Please design the foot of a floor-standing robot arm, 800 a year. Heights count from the pedestal, angles from the right-hand side; the back is 90°.

- Pedestal: 220 mm square, four M8 on Ø170 at 45°, two 8 mm pins on Ø170 at 0° and 180°.
- Top face at 85 mm, Ø148. The first drive centres there with a Ø115.94 pilot, 2 mm long. Its Ø32 hub reaches 11 mm down and passes the wires.
- Fifteen M5 screws hold the drive. They enter at 45°, down and inward, crossing Ø101 at 2 mm below the top in 22.5° steps, with 9 mm of grip. The sixteenth place, at the back, has a 5 mm dowel on Ø100, 6 mm long.
- Supply socket at the back: M20 × 1.5, shoulder Ø26, seated 80 mm from the axis at height 38.
- Cover below: Ø157, eight M3 on Ø148, over an O-ring 139 × 1.5.
- An M4 earth screw, reached from below.
- Zero mark: a notch 1.5 mm wide in the top's rim, at the back. It faces the one in the arm's first housing, which turns 0.5 mm above the top.

Load: 450 N·m twist, 500 N·m tilt. IP54.

The piece must spread 500 N·m from a Ø148 neck to bolts on Ø170, and stay hollow for socket and wires. At worst one bolt pulls 500 / (2 × 0.085) = 2.9 kN, which suits M8.

I cast it in A356 in a metal die. At 800 a year that saves milling out a deep bell, and it asks for draft: 1.5° outside, 2° in the bore. The outside flares to a Ø190 rim, 14 mm thick. Lugs would catch feet and chips, so the bolt heads sit in four V-shaped pockets, with Ø17 spot faces for washers. About 9 mm of wall stays behind each pocket's tip.

The top is a 16 mm plate, thick enough for the slanted threads below the 2 mm centring recess. A Ø44 hole clears the drive's hub. From below, a Ø158 seat, 4 mm deep, takes the cover, with the O-ring's groove inside its screws. A boss within carries the earth thread. End faces, recess, seats and holes are machined; the rest stays as cast, and the outside is painted.

The model, in FreeCAD:

```python
"""Base."""

import FreeCAD as App
import Part
from FreeCAD import Vector
from math import cos, radians, sin, tan

SHOULDER_HEIGHT = 180
PITCH = {2: 0.4, 2.5: 0.45, 3: 0.5, 4: 0.7, 5: 0.8, 6: 1}
CLEARANCE = {2: 2.4, 2.5: 2.9, 3: 3.4, 4: 4.5, 5: 5.5, 6: 6.6, 8: 9}
DRILL_POINT = 140
CLOCKING = 0.2  # room round a dowel's free end: the pilot centres, the dowel only clocks
LEAD = 0.5  # lead-in chamfer
RECESS = 2  # depth of a port's centring recess
LINK_TILT = 45  # of the screws from a drive to its neighbour, so that a straight driver passes the gear
ORING_DEPTH = 1.15
ORING_WIDTH = 2
MARK_WIDTH, MARK_DEPTH, MARK_REACH = 1.5, 2, 1.2  # the zero marks that face each other across each seam
CORNERS = 45  # angle of the first foot bolt and its pocket

# the large drive, which the base carries
FRONT, FRONT_D = 95, 148
PORT_PLATE, PORT_HOLE, RECESS_D = 16, 44, 116
OUTPUT_CIRCLE, DOWEL = 100, 5
LINK_BOLTS = (5, 101, 16, 9)  # size, circle, count, grip: how far a screw enters its thread

BASE_D, BASE_RIM, BASE_CONE, BASE_HEIGHT = 190, 14, 72, SHOULDER_HEIGHT - FRONT
FOOT_BOLT, FOOT_CIRCLE, FOOT_PIN, FOOT_PIN_DEPTH = 8, 170, 8, 10  # four M8 and two pins
FOOT_SEAT, FOOT_SEAT_DEPTH = 17, 0.5  # spot faces for ISO 7089 M8 washers
POCKET_TIP, POCKET_ANGLE, POCKET_RADIUS, DRAFT = 75.5, 50, 4, 1.5
BASE_BORE = 136
COVER_SEAT = 158
COVER_DEPTH = 4
COVER_ORING = 139
COVER_BOLTS = (3, 148, 8, 6)
INLET_HEIGHT, INLET_FACE, INLET_SEAT, INLET_THREAD = 38, 80, 28, 20  # at the back
EARTH_BOLT = (4, 122, 1, 7)
EARTH_ANGLE = 135
EARTH_BOSS = 20
EARTH_LEVEL = 28

Z = Vector(0, 0, 1)


def polar(circle, count, first=0):
    """Points evenly spaced on a circle of that diameter."""
    return [Vector(circle / 2 * cos(a), circle / 2 * sin(a), 0) for a in (radians(first + 360 * k / count) for k in range(count))]


def level(z, way=1):
    """A face at height z that looks up or down."""
    return App.Placement(Vector(0, 0, z), App.Rotation(Vector(1, 0, 0), 0 if way > 0 else 180))


def contour(corners):
    """A closed wire through corners, each a point and the radius that rounds it, or 0."""
    path, edges = [], []
    for k, (here, radius) in enumerate(corners):
        if not radius:
            path.append((here, here, here))
            continue
        back = (corners[k - 1][0] - here).normalize()
        on = (corners[(k + 1) % len(corners)][0] - here).normalize()
        half = back.getAngle(on) / 2
        leg = radius / tan(half)
        middle = here + (back + on).normalize() * (radius / sin(half) - radius)
        path.append((here + back * leg, middle, here + on * leg))
    for before, (a, middle, b) in zip(path[-1:] + path, path):
        edges.append(Part.LineSegment(before[2], a).toShape())
        if a != b:
            edges.append(Part.Arc(a, middle, b).toShape())
    return Part.Wire(edges)


def turned(corners):
    """A round piece. A corner is (diameter, z); a third figure rounds it."""
    wire = contour([(Vector(c[0] / 2, 0, c[1]), c[2] if len(c) > 2 else 0) for c in corners])
    return Part.Face(wire).revolve(Vector(0, 0, 0), Z, 360)


def slot(near, far, radius, z):
    """The outline of a slot along x, between the centres of its ends."""
    a, b = Vector(near, -radius, z), Vector(far, -radius, z)
    c, d = Vector(far, radius, z), Vector(near, radius, z)
    return Part.Wire([
        Part.LineSegment(a, b).toShape(),
        Part.Arc(b, Vector(far + radius, 0, z), c).toShape(),
        Part.LineSegment(c, d).toShape(),
        Part.Arc(d, Vector(near - radius, 0, z), a).toShape(),
    ])


def flat_hole(d, depth):
    return Part.makeCylinder(d / 2, depth, Vector(0, 0, -depth))


def blind_hole(d, depth, pilot_d, pilot_depth):
    """A hole below z = 0 that ends in the point of the drill, which goes ahead of a tap or reamer."""
    shape = [(0, 0), (d, 0), (d, -depth)]
    if pilot_d < d:
        shape += [(pilot_d, -depth), (pilot_d, -pilot_depth)]
    shape.append((0, -pilot_depth - pilot_d / 2 / tan(radians(DRILL_POINT / 2))))
    return turned(shape)


def tapped(size, grip):
    """A blind thread: the tap goes 1.7 pitches past the screw's tip."""
    pitch = PITCH[size]
    depth = round(grip + 1.7 * pitch, 1)
    return blind_hole(size, depth, size - pitch, depth + 1.6 * pitch)


def placed(tool, face, spots):
    """Copies of a tool at points of a face."""
    return [tool.transformed((face * App.Placement(spot, App.Rotation())).toMatrix()) for spot in spots]


def link_threads(port):
    """The slanted threads in a port that carries a drive.

    They stand between those of the gear; the dowel takes the first place of their ring.
    """
    size, circle, count, grip = LINK_BOLTS
    lead = size / 2 * tan(radians(LINK_TILT))
    tool = tapped(size, grip + lead)
    threads = []
    for k in range(1, count):
        turn = App.Placement(Vector(0, 0, 0), App.Rotation(Z, 360 * k / count))
        tilt = App.Placement(Vector(circle / 2, 0, -RECESS), App.Rotation(Vector(0, 1, 0), LINK_TILT))
        threads += placed(tool, port * turn * tilt, [Vector(0, 0, lead)])
    return threads


def port_recess():
    """The room of a centring recess and its cable hole."""
    top, floor, end = BASE_HEIGHT, BASE_HEIGHT - RECESS, BASE_HEIGHT - PORT_PLATE - 1
    return turned([(0, top), (RECESS_D + 2 * LEAD, top), (RECESS_D, top - LEAD), (RECESS_D, floor),
                   (PORT_HOLE, floor), (PORT_HOLE, end), (0, end)])


def zero_mark():
    """The room of a round-ended notch in a rim."""
    radius = MARK_WIDTH / 2
    reach = MARK_REACH - radius
    outline = slot(FRONT_D / 2 - reach, FRONT_D / 2 + reach, radius, BASE_HEIGHT)
    return Part.Face(outline).extrude(Vector(0, 0, -MARK_DEPTH)).rotated(Vector(0, 0, 0), Z, 90)


def base_room():
    """The inside, with a boss for the earth lug."""
    top = BASE_HEIGHT - PORT_PLATE
    room = turned([(0, 0), (BASE_BORE, 0), (BASE_BORE - 2 * top * tan(radians(2)), top, 5), (0, top)])
    near = EARTH_BOLT[1] / 2
    far = near + EARTH_BOSS / 2
    radius = EARTH_BOSS / 1.5 / 2
    grow = (BASE_HEIGHT - EARTH_LEVEL) * tan(radians(DRAFT))
    boss = Part.makeLoft([slot(near, far, radius, EARTH_LEVEL), slot(near, far, radius + grow, BASE_HEIGHT)], True, True)
    return room.cut(boss.rotated(Vector(0, 0, 0), Z, EARTH_ANGLE))


def pocket_outline(z, grow=0):
    """A rounded V that points at the z axis, with its sides moved out by grow."""
    angle = radians(POCKET_ANGLE)
    tip = POCKET_TIP - grow / sin(angle)
    end = BASE_D / 2 + 8 + grow
    half = (end - tip) * tan(angle)
    return contour([(p, POCKET_RADIUS + grow) for p in (Vector(tip, 0, z), Vector(end, -half, z), Vector(end, half, z))])


def base_pockets():
    """Four V-shaped pockets for the heads of the foot bolts."""
    grow = (BASE_CONE - BASE_RIM) * tan(radians(DRAFT))
    pocket = Part.makeLoft([pocket_outline(BASE_RIM), pocket_outline(BASE_CONE, grow)], True, True)
    return [pocket.rotated(Vector(0, 0, 0), Z, CORNERS + 90 * k) for k in range(4)]


def base_outline():
    lean = 2 * tan(radians(DRAFT))
    return [(0, 0), (BASE_D, 0), (BASE_D - lean * BASE_RIM, BASE_RIM, 8), (FRONT_D + lean * (BASE_HEIGHT - BASE_CONE), BASE_CONE, 12),
            (FRONT_D, BASE_HEIGHT), (0, BASE_HEIGHT)]


BASE_PORT = App.Placement(Vector(0, 0, BASE_HEIGHT), App.Rotation(Z, 90))


def base_holes():
    foot, back = level(0, -1), Vector(0, 1, 0)
    holes = placed(flat_hole(CLEARANCE[FOOT_BOLT], BASE_RIM + 1), foot, polar(FOOT_CIRCLE, 4, CORNERS))
    holes += placed(blind_hole(FOOT_PIN, FOOT_PIN_DEPTH, FOOT_PIN - 0.2, FOOT_PIN_DEPTH + 0.6), foot, polar(FOOT_CIRCLE, 2))
    size, circle, count, grip = COVER_BOLTS
    holes += placed(tapped(size, grip), level(COVER_DEPTH, -1), polar(circle, count, 22.5))
    size, circle, count, grip = EARTH_BOLT
    holes += placed(tapped(size, grip), level(EARTH_LEVEL, -1), polar(circle, count, -EARTH_ANGLE))

    # dowel hole in the floor of the port's recess
    dowel = blind_hole(DOWEL + CLOCKING, DOWEL + 2, DOWEL + CLOCKING, DOWEL + 2)
    holes += placed(dowel, BASE_PORT, [Vector(OUTPUT_CIRCLE / 2, 0, -RECESS)])
    holes += link_threads(BASE_PORT)

    # seats of the foot bolts
    holes += placed(flat_hole(FOOT_SEAT, BASE_CONE - BASE_RIM + FOOT_SEAT_DEPTH), level(BASE_CONE), polar(FOOT_CIRCLE, 4, CORNERS))

    # inlet
    holes.append(Part.makeCylinder(INLET_SEAT / 2, 14, Vector(0, INLET_FACE, INLET_HEIGHT), back))
    holes.append(Part.makeCylinder(INLET_THREAD / 2, 16, Vector(0, INLET_FACE - 16, INLET_HEIGHT), back))
    return holes


part = turned(base_outline())
tools = [base_room()] + base_pockets()
tools.append(Part.makeCylinder(COVER_SEAT / 2, COVER_DEPTH))
tools.append(turned([(COVER_ORING, COVER_DEPTH), (COVER_ORING + 2 * ORING_WIDTH, COVER_DEPTH),
                     (COVER_ORING + 2 * ORING_WIDTH, COVER_DEPTH + ORING_DEPTH), (COVER_ORING, COVER_DEPTH + ORING_DEPTH)]))
tools.append(port_recess())
tools += base_holes()
tools.append(zero_mark())
for tool in tools:
    part = part.cut(tool)

result = part.removeSplitter()
Part.show(result)
```
